Face half of a toy robot's hollow head. Datum: neck axis at the chest's top, z up, in mm. The back half meets it in the plane through the neck axis.

- The chest's top wall, 1.5 thick, closes round the neck with an eye of 20.7. The back half keeps the head from turning.
- The motor's shaft end, 2 in diameter, stands 9.75 left of the axis, close to the joint plane, up to z -2.2.
- Four leads rise through the neck.
- A clear red visor, lit from behind, shows a face 29.2 wide from z 21.2 to 27.2. Its flange, 31.6 wide from z 19.6 to 28.8, is cemented behind the wall.
- A crest sits on the brow with two 2.4 pegs at 10 each side, z 31.5. It has a 4.2 square opening, centred at z 35.7, that is to look deep.
- A child may lift the 375 g toy by its head.
- No fixing shows in the face. Blue, 200,000 a year.

The neck has to hold the toy's weight, so it is a groove of 20.5 mm that the chest closes on. Below it a 24 mm flange overlaps the eye by about 1.6 all round, plenty for 3.7 N. The flange is cut away on one side for the motor's shaft end. The neck is hollow for the leads.

The half is moulded in blue ABS with a 1.5 mm wall, and everything draws forwards or backwards. The visor's window is 0.2 larger than the visor all round, and the flange covers the gap from behind. Two 2.5 holes take the crest's pegs, and a square hole continues the crest's opening into the dark inside.

Two 5 mm bosses on the middle line, at z 9.5 and 41.5, take tapping screws from the back half, so the face stays clean. Mouth guard and cheeks are relief on the same shell. A solid mouth guard would be about 3 mm thick, twice the wall, so it would leave sink marks in the middle of the face and slow the moulding. The guard is therefore cored out from behind, round the lower boss, and 1.5 mm is left. The boss's pilot hole also runs on to 1.5 mm behind the face, as a hole that ended at the shell's own depth would leave 3 mm there, and a sink mark. The boss's own wall, about 2 mm thick at its root, may still draw the face in a little, among the mouth's grooves.

The model, in CadQuery:

```python
"""Head front."""

import math
import cadquery as cq

WALL = 1.5
DRAFT = 1.0
FRONT = cq.Plane.named("XZ")


def polar(r, degrees, centre=(0, 0)):
    return centre[0] + r * math.cos(math.radians(degrees)), centre[1] + r * math.sin(math.radians(degrees))


def flipped(points):
    return [(-u, v) for u, v in reversed(points)]


def both(*outlines):
    """Each outline, and its mirror image."""
    return [*outlines, *map(flipped, outlines)]


def whole(half):
    """A symmetric outline from its right half."""
    return [*half, *(p for p in flipped(half) if p[0])]


def box(u0, u1, v0, v1):
    return [(u0, v0), (u1, v0), (u1, v1), (u0, v1)]


def offset_outline(points, by):
    turn = math.copysign(1, sum(a[0] * b[1] - b[0] * a[1] for a, b in zip(points, [*points[1:], points[0]])))
    out = []
    for k, here in enumerate(points):
        a = (cq.Vector(here) - cq.Vector(points[k - 1])).normalized()
        b = (cq.Vector(points[(k + 1) % len(points)]) - cq.Vector(here)).normalized()
        step = cq.Vector(a.y + b.y, -a.x - b.x) * (turn * by / (1 + a.dot(b)))
        out.append((here[0] + step.x, here[1] + step.y))
    return out


def stroke(points, width=0.6):
    """The outline of a line through the points."""
    ways = [(cq.Vector(b) - cq.Vector(a)).normalized() for a, b in zip(points, points[1:])]
    steps = [cq.Vector(a.y + b.y, -a.x - b.x) * (width / 2 / (1 + a.dot(b))) for a, b in zip([ways[0], *ways], [*ways, ways[-1]])]
    return [(p[0] + s.x, p[1] + s.y) for p, s in zip(points, steps)] + [(p[0] - s.x, p[1] - s.y) for p, s in zip(points[::-1], steps[::-1])]


def prism(outline, w0, w1, draft=DRAFT):
    """The outline at w0, drawn to w1 and widening on the way by the draft."""
    wide = offset_outline(outline, abs(w1 - w0) * math.tan(math.radians(draft)))
    near, far = ([FRONT.toWorldCoords((u, v, w)) for u, v in ring] for ring, w in ((outline, w0), (wide, w1)))
    rings = [near, far, *([near[k - 1], near[k], far[k], far[k - 1]] for k in range(len(near)))]
    faces = [cq.Face.makeFromWires(cq.Wire.makePolygon(ring, close=True)) for ring in rings]
    return cq.Solid.makeSolid(cq.Shell.makeShell(faces))


def peg(at, d, w0, w1, draft=0.6):
    """Round, d across at w0, and widening toward w1 by the draft."""
    length = w1 - w0
    return cq.Solid.makeCone(d / 2, d / 2 + length * math.tan(math.radians(draft)), length, FRONT.toWorldCoords((*at, w0)), FRONT.zDir)


def eased(rows, v):
    """The row at v, on curves through the rows that never overshoot."""
    k = min(max(sum(r[0] <= v for r in rows) - 1, 0), len(rows) - 2)
    h = rows[k + 1][0] - rows[k][0]
    t = min(max((v - rows[k][0]) / h, 0), 1)
    rates = [[(q - p) / (b[0] - a[0]) for p, q in zip(a, b)] for a, b in ((rows[i], rows[i + 1]) for i in (max(k - 1, 0), k, min(k + 1, len(rows) - 2)))]
    first, last = ([2 * p * q / (p + q) if p * q > 0 else 0 for p, q in zip(a, b)] for a, b in zip(rates, rates[1:]))
    return [(1 + 2 * t) * (1 - t) ** 2 * a + t * (1 - t) ** 2 * h * p + t * t * (3 - 2 * t) * b + t * t * (t - 1) * h * q for a, b, p, q in zip(rows[k], rows[k + 1], first, last)]


def even_steps(lengths, count):
    """Even steps along a run of pieces, each as (piece, fraction of it), and the length of a step."""
    run = [0]
    for length in lengths:
        run.append(run[-1] + length)
    spots = []
    for k in range(count + 1):
        s = run[-1] * k / count
        i = min(sum(r <= s for r in run), len(run) - 1) - 1
        spots.append((i, (s - run[i]) / (run[i + 1] - run[i])))
    return spots, run[-1] / count


def levels(rows, grow, v0, v1, count):
    """Rows at even steps from v0 to v1, moved square to the surface by grow."""
    pick = max if grow > 0 else min

    def row(v):
        near = [(eased(rows, v + grow * math.sin(a)), grow * math.cos(a)) for a in (k * math.pi / 16 for k in range(-7, 8))]
        return [v, *(s * pick(s * r[i] + g for r, g in near) for i, s in ((1, -1), (2, 1), (3, 1))), eased(rows, v)[4]]

    fine = [row(v0 + (v1 - v0) * k / 60) for k in range(61)]
    lengths = [math.hypot(b[0] - a[0], max(abs(q - p) for p, q in zip(a[1:4], b[1:4]))) for a, b in zip(fine, fine[1:])]
    spots, _ = even_steps(lengths, count - 1)
    return [row(v0 + (v1 - v0) * (i + f) / 60) for i, f in spots]


def arch(half, high, n, lean, count):
    """Points at even steps over an arch; n: 2 is an ellipse, 3 full, 6 nearly square."""
    turns = [k * math.pi / 200 for k in range(201)]
    rise = [math.sin(t) ** (2 / n) if 0 < k < 200 else 0 for k, t in enumerate(turns)]
    fine = [((half - lean * r) * math.copysign(abs(math.cos(t)) ** (2 / n), math.cos(t)), high * r) for t, r in zip(turns, rise)]
    spots, step = even_steps([math.dist(a, b) for a, b in zip(fine, fine[1:])], count)
    return [tuple(p + (q - p) * f for p, q in zip(fine[i], fine[i + 1])) for i, f in spots], step


def slab(v0, v1, past=0):
    """What lies in front of the parting between v0 and v1, with draft."""
    lean, depth = math.tan(math.radians(DRAFT)), 30
    return (
        cq.Workplane("YZ", origin=(-70, 0, 0))
        .polyline([(past, v0 - past * lean), (past, v1 + past * lean), (-depth, v1 - depth * lean), (-depth, v0 + depth * lean)])
        .close()
        .extrude(140)
    )


def bulge(rows, grow=0, count=12):
    """The front of a body, lofted through rows (v, u0, u1, depth, n), with drafted ends."""
    v0, v1, base, sections = rows[0][0] - grow, rows[-1][0] + grow, 1.5 if grow < 0 else 0.5, []
    laid = levels(rows, grow, v0 - 0.1, v1 + 0.1, count)
    for k, (v, u0, u1, depth, n) in enumerate(laid):
        a, b = laid[max(k - 1, 0)], laid[min(k + 1, count - 1)]
        steep = min(math.hypot(1, max(abs(b[1] - a[1]), abs(b[2] - a[2])) / (b[0] - a[0])), 3)
        lean = min(math.tan(math.radians(1.5 * DRAFT)) * steep * (depth + base), 0.3 * (u1 - u0))
        spots, step = arch((u1 - u0) / 2, depth + base, n, lean, 12)
        points = [FRONT.toWorldCoords(((u0 + u1) / 2 + u, v, w - base)) for u, w in spots]
        ways = [(FRONT.xDir * -lean + FRONT.zDir * (way * (depth + base))).normalized() * step for way in (1, -1)]
        curve = cq.Edge.makeSpline(points, tangents=ways, parameters=[float(i) for i in range(13)], scale=False)
        sections.append(cq.Wire.assembleEdges([curve, cq.Edge.makeLine(points[-1], points[0])]))
    return cq.Workplane(obj=cq.Solid.makeLoft(sections)).intersect(slab(v0, v1, 1 if grow < 0 else 0))


def faceted(facets, grow=0):
    """A body with flat facets, each (a point, its normal) in u, v and depth; it starts 12 in front of the parting."""
    body = cq.Workplane("XZ", origin=(0, -12, 0)).rect(180, 180).extrude(48)
    for point, way in facets:
        normal = FRONT.toWorldCoords(way).normalized()
        plane = cq.Plane(FRONT.toWorldCoords(point) + normal * grow, normal=normal)
        body = body.cut(cq.Workplane(plane).rect(500, 500).extrude(300))
    return body


def paired(*facets):
    """Each facet, and its mirror image where it has one."""
    return (*facets, *(((-p[0], *p[1:]), (-n[0], *n[1:])) for p, n in facets if n[0]))


def centred(rows):
    """Rows (z, half width, depth in front, depth behind, n in front, n behind) for the front of the parting."""
    return tuple((r[0], -r[1], r[1], r[2], r[4]) for r in rows)


SKULL = ((3, 12.5, 18, 12.5, 2, 2), (8, 15.5, 20, 15, 2, 2), (15, 18.5, 22.8, 18, 2, 2), (21, 20.3, 22.8, 20, 2, 2.1), (28, 21, 22, 21, 2, 2.1),
         (36, 19.8, 20.5, 20, 2, 2.1), (42, 16.5, 17, 17, 2, 2.1), (46.5, 11.5, 12, 12.5, 2, 2.1), (48.8, 6, 6.5, 7, 2, 2.1))
EARS = ((15, 22, 3, 3.5, 5, 5), (17, 25.4, 4.7, 6.5, 5, 5), (21, 27, 5.2, 8.4, 5, 5), (27, 27, 5.2, 8.4, 5, 5), (30.8, 25.4, 4.7, 6.5, 5, 5), (32.8, 22.3, 3, 3.5, 5, 5))
NECK_D = 23
NECK_GROOVE, NECK_FLANGE, NECK_FOOT = 20.5, 24, -3.1
CREST_BACK = 5.5


def band(d, z0, z1, past=0):
    """Half of an upright round, between drafted ends."""
    return cq.Workplane("XY", origin=(0, 0, z0 - 1)).circle(d / 2).extrude(z1 - z0 + 2).intersect(slab(z0, z1, past))


def skull(grow=0):
    return bulge(centred(SKULL), grow, count=16)


def head_skin(grow=0):
    skin = skull(grow).union(bulge(centred(EARS), grow))
    if grow:
        return skin.union(band(NECK_GROOVE + 2 * grow, -6, 7, 1))
    return skin.union(band(NECK_D, 0.1, 6)).union(band(NECK_GROOVE, -3, 2)).union(band(NECK_FLANGE, NECK_FOOT, -1.8))


PILOT = 1.84
BOSS_D = 5
LINE = 0.35  # depth of panel lines
PIN_DRAFT = 0.6


def raised(skin, outlines, low, high):
    """Relief: the outlines, standing out as far as the skin."""
    return skin.intersect(cq.Workplane("XZ").newObject([prism(o, high, low, PIN_DRAFT) for o in outlines]))


def sunk(skin, outlines, low, high):
    """Panel lines and recesses: the outlines, down to the skin."""
    lines = cq.Workplane("XZ").newObject([prism(o, low, high, PIN_DRAFT) for o in outlines])
    return lines.cut(skin).solids().filter(lambda s: s.Volume() > 0.01)


def reach(skin, at):
    """How far the skin stands from the parting there."""
    line = cq.Edge.makeLine(FRONT.toWorldCoords((*at, -1)), FRONT.toWorldCoords((*at, 60)))
    return max(-p.Y for p in line.intersect(skin.val()).Vertices())


HEAD_SCREWS = ((0, 9.5, 6), (0, 41.5, 4))  # (u, v, seat): each goes into a boss that starts at seat
VISOR = whole([(0, 21), (8, 21.1), (12.8, 21.7), (14.2, 22.6), (14.8, 24), (14.7, 25.7), (14, 26.9), (12.8, 27.4), (0, 27.4)])
PEEP = box(-2.1, 2.1, 33.6, 37.8)  # the square opening in the crest
MOUTH = paired(((0, 15, 24.5), (0, -0.4, 0.92)), ((4, 15, 24.5), (0.66, -0.33, 0.67)), ((0, 15, 24.5), (0, 0.72, 0.7)), ((0, 3.4, 19), (0, -1, 0.03)), ((7.5, 0, 0), (1, 0, 0.02)), ((0, 19, 0), (0, 1, 0)))
CHEEK = [(8.2, 14.6), (17.4, 16.2), (15.4, 11.5), (10.2, 6.5), (9.4, 4), (6.8, 4)]
CREST_PEGS, PEG_D = ((-10, 31.5), (10, 31.5)), 2.4
NECK_RELIEF = box(8.2, 14, NECK_FOOT - 1, -1.7)  # room for the end of the motor's shaft


def guard_core():
    """Cores the mouth guard from behind, and runs the lower boss's pilot hole on. It starts inside the hollow head and stays just off the boss, so that it shares no face with them."""
    (x, z, seat), inner = HEAD_SCREWS[0], faceted(MOUTH, -WALL)
    core = inner.intersect(cq.Workplane(obj=prism(box(-8, 8, 5.3, 19), 30, 14))).cut(peg((x, z), BOSS_D + 0.1, seat, 45, PIN_DRAFT))
    floor = reach(inner, (x, z - 0.75))  # where the wall is left at the hole's lower edge
    return core, peg((x, z), 1.5, floor - 3, floor, -PIN_DRAFT)


skin = head_skin()
head = skin.union(faceted(MOUTH))
head = head.cut(sunk(faceted(MOUTH, -LINE), [box(-2.5, 2.5, z, z + 0.5) for z in (5.2, 6.9, 8.6, 10.3, 12, 13.6)], 17, 26))
head = head.union(raised(skull(0.8), [whole([(0, 17.2), (9, 16.4), (17.3, 17.8), (17.6, 19.6), (9, 19.8), (0, 20.2)]), *both(CHEEK)], 6, 26))
head = head.cut(sunk(skull(0.35), both(*(stroke(line, 0.45) for line in (((9.8, 14.2), (8.4, 4.8)), ((11.6, 14.5), (10.7, 8)), ((13.4, 14.8), (12.7, 9.8)), ((15.1, 15.1), (14.5, 11.6))))), 7, 24))
head = head.union(raised(skull(1), [box(-6.5, 6.5, 45, 52)], 0, CREST_BACK - 0.2))

# the hollow, with its screw bosses left standing
room = head_skin(-WALL)
for u, v, seat in HEAD_SCREWS:
    room = room.cut(peg((u, v), BOSS_D, seat, 45, PIN_DRAFT))
head = head.cut(room)
for u, v, seat in HEAD_SCREWS:
    floor = min(reach(skin, polar(1, a, (u, v))) for a in (10, 100, 190, 280)) - 1.2
    head = head.cut(peg((u, v), PILOT, seat - 0.5, floor, -PIN_DRAFT + 0.05))

for core in guard_core():
    head = head.cut(core)
head = head.cut(prism(NECK_RELIEF, -1, 13))
head = head.cut(prism(VISOR, 12, 26, PIN_DRAFT))
head = head.cut(cq.Workplane("XZ", origin=(0, -16, 0)).polyline(PEEP).close().extrude(8))
head = head.cut(cq.Workplane("XZ", origin=(0, -14, 0)).pushPoints(CREST_PEGS).circle((PEG_D + 0.1) / 2).extrude(12))

result = head
```
